In a toy's battery bay two AA cells lie side by side above two others. At one end the upper pair must be joined electrically, plus to minus, by a single spring part that is fixed to the bay's floor.

Heights are from the floor.
- Upper cells: axes 23.2 mm high and 14.6 mm apart. Their ends stand 1.9 mm from the end wall with a cell 50.3 mm long; AA cells run from 49.2 to 50.5 mm.
- The end wall leans outward by 0.6 degrees.
- Fixing: a 1.4 mm plastic peg on the floor, 3 mm from the wall, midway between the cells. It is staked hot over the part, to a head of 2.2 mm.
- On the way up: a channel 3.2 mm wide between two ribs. Beyond the ribs are live contacts, up to a height of 16.6 mm. The door closes the bay at 31.3 mm.
- Current: 0.4 A in normal use, 2 A at peaks.
- Press on each cell with at least 0.5 N. Cells slide in and out past the part from above.
- 200,000 a year, in damp rooms at times.

The part has to be spring and conductor in one, and the number suits a progressive die. I stamp it from 0.2 mm stainless 301, which keeps its spring and resists rust, with a nickel finish.

It is a T. A foot with a 1.5 mm hole drops over the peg. A stem 3 mm wide climbs the channel, with 0.1 mm to each rib. On top lies a blade 25.2 mm wide that leans on the end wall and carries one finger for each cell.

Each finger is 4.6 mm wide and 8 mm long to its crest, so its stiffness is 190,000 x 4.6 x 0.2³ / (4 x 8³) = 3.4 N/mm. The model shows it free, with its crest 2.7 mm from the wall and a bend of 17.6 degrees at the root. A finger formed with its crest at 1.9 mm, where a 50.3 mm cell ends, would not press on this cell at all. One at 2.3 mm would miss the shortest cell, which ends 2.45 mm from the wall. The cells are sprung alike at their other ends, so lengths of 49.2 to 50.5 mm then push each finger back by 0.25 to 0.9 mm. I expect 0.85 to 3.1 N over the range of cells, to be tested. The longest cell stresses the root to 3 x 190,000 x 0.2 x 0.9 / (2 x 8²) = 800 MPa, so the strip must be full-hard. The finger is bent to a V, so cells ride over it both ways. Its tail meets the wall before the root is overstressed. The tail is steep, at 37 degrees, and so ends 1.5 mm from the wall when free. A longer one at 18 degrees would end at 1.7 mm, and could catch the tip of a lower cell on its way out.

Current crosses in the blade, not the stem. A finger of this section adds only about 6 milliohms.

The model, in CadQuery:

```python
"""Cross contact. X runs up the end wall from the floor, Y across the cells and Z from the wall into the bay. The fingers are drawn free, as they are formed; cells push them back."""

import math
import cadquery as cq

DEEP_DRAFT = 0.6  # degrees on long faces
BAY_BACK = 19.7
BAY_RIM = 51
BAY_HALF_L = 27.15
CELL_PITCH = 14.6
CELL_X = 28.3
CELL_L = 50.3
STRIP_T, STRIP_BEND, FINGER_L, FINGER_W, FINGER_GAP = 0.2, 0.8, 8, 4.6, 0.5
CREST_OFF, CREST_ANGLE, FINGER_TAIL = 1.4, 55, 1.7  # the crest lies below the cell's axis
FINGER_SET = 0.8  # a cell of CELL_L pushes the free crest back by this
BLADE_W, BLADE_END, STEM_WIDTH, CONTACT_FOOT, CONTACT_PEG, CONTACT_HOLE = 10.6, 1.2, 3, 8, 3, 1.5


def taper(length, draft):
    return abs(length) * math.tan(math.radians(draft))


def turned(point, angle, about=(0, 0)):
    c, s = math.cos(math.radians(angle)), math.sin(math.radians(angle))
    return about[0] + point[0] * c - point[1] * s, about[1] + point[0] * s + point[1] * c


def strip(x0, x1, width, y=0):
    """A flat piece of the strip from x0 to x1, centred on y."""
    return cq.Workplane("XY", origin=(x0, y, 0)).box(x1 - x0, width, STRIP_T, centered=(False, True, False))


CELL_ROWS = (-CELL_PITCH / 2, CELL_PITCH / 2)
CONTACT_Y = BAY_HALF_L - taper(BAY_RIM - BAY_BACK, DEEP_DRAFT)  # the end wall at its foot
STRIP_OUT, FOOT_ANGLE = STRIP_BEND + STRIP_T, 90 - DEEP_DRAFT
CROSS_HALF = CELL_PITCH / 2 + BLADE_W / 2


def bend_length(angle):
    return math.radians(angle) * (STRIP_BEND + STRIP_T / 2)


def finger_sizes(layer):
    """For a lower (0) or upper (1) cell: how high the finger's root is, the angle that brings its free crest out to its place, and its flat length."""
    crest = CELL_X - BAY_BACK + layer * CELL_PITCH - CREST_OFF
    rise = CONTACT_Y + taper(crest, DEEP_DRAFT) - CELL_L / 2 + FINGER_SET
    angle = round(math.degrees(math.asin((rise - STRIP_T - 0.08) / FINGER_L)), 1)
    return round(crest + FINGER_L + 0.2, 1), angle, bend_length(angle) + FINGER_L + bend_length(CREST_ANGLE) + FINGER_TAIL


def bent_leg(root, width, *legs):
    """A leg of the strip that leaves its root toward the floor, by bends (away from the end wall if positive) and straights."""
    at, heading, under, over = (0, 0), 0, [], []
    for angle, length in legs:
        radii = (STRIP_OUT, STRIP_BEND) if angle > 0 else (-STRIP_BEND, -STRIP_OUT)
        centre = turned((0, radii[0]), heading, at)
        for runs, r in zip((under, over), radii):
            start, middle, end = [turned((0, -r), heading + a, centre) for a in (0, angle / 2, angle)]
            runs.append((start, middle, end, turned((length, 0), heading + angle, end)))
        at, heading = under[-1][3], heading + angle

    side = cq.Workplane(cq.Plane(origin=(*root, 0), xDir=(-1, 0, 0), normal=(0, 1, 0))).moveTo(0, 0)
    for start, middle, end, tip in under:
        side = side.threePointArc(middle, end).lineTo(*tip)
    side = side.lineTo(*over[-1][3])
    for start, middle, end, tip in reversed(over):
        side = side.lineTo(*end).threePointArc(middle, start) if tip == over[-1][3] else side.lineTo(*end).threePointArc(middle, start)
    return side.close().extrude(width / 2, both=True)


root, angle, flat = finger_sizes(1)
contact = strip(STRIP_OUT, root, STEM_WIDTH).union(strip(root - flat, root + BLADE_END, 2 * CROSS_HALF))

for row in CELL_ROWS:
    contact = contact.cut(strip(root - flat - FINGER_GAP, root, FINGER_W + 2 * FINGER_GAP, row))
    contact = contact.union(bent_leg((root, row), FINGER_W, (angle, FINGER_L), (-CREST_ANGLE, FINGER_TAIL)))

contact = contact.union(bent_leg((STRIP_OUT, 0), STEM_WIDTH, (FOOT_ANGLE, CONTACT_FOOT - STRIP_OUT)))
contact = contact.cut(cq.Workplane("YZ").center(0, CONTACT_PEG).circle(CONTACT_HOLE / 2).extrude(1, both=True))

result = contact
```
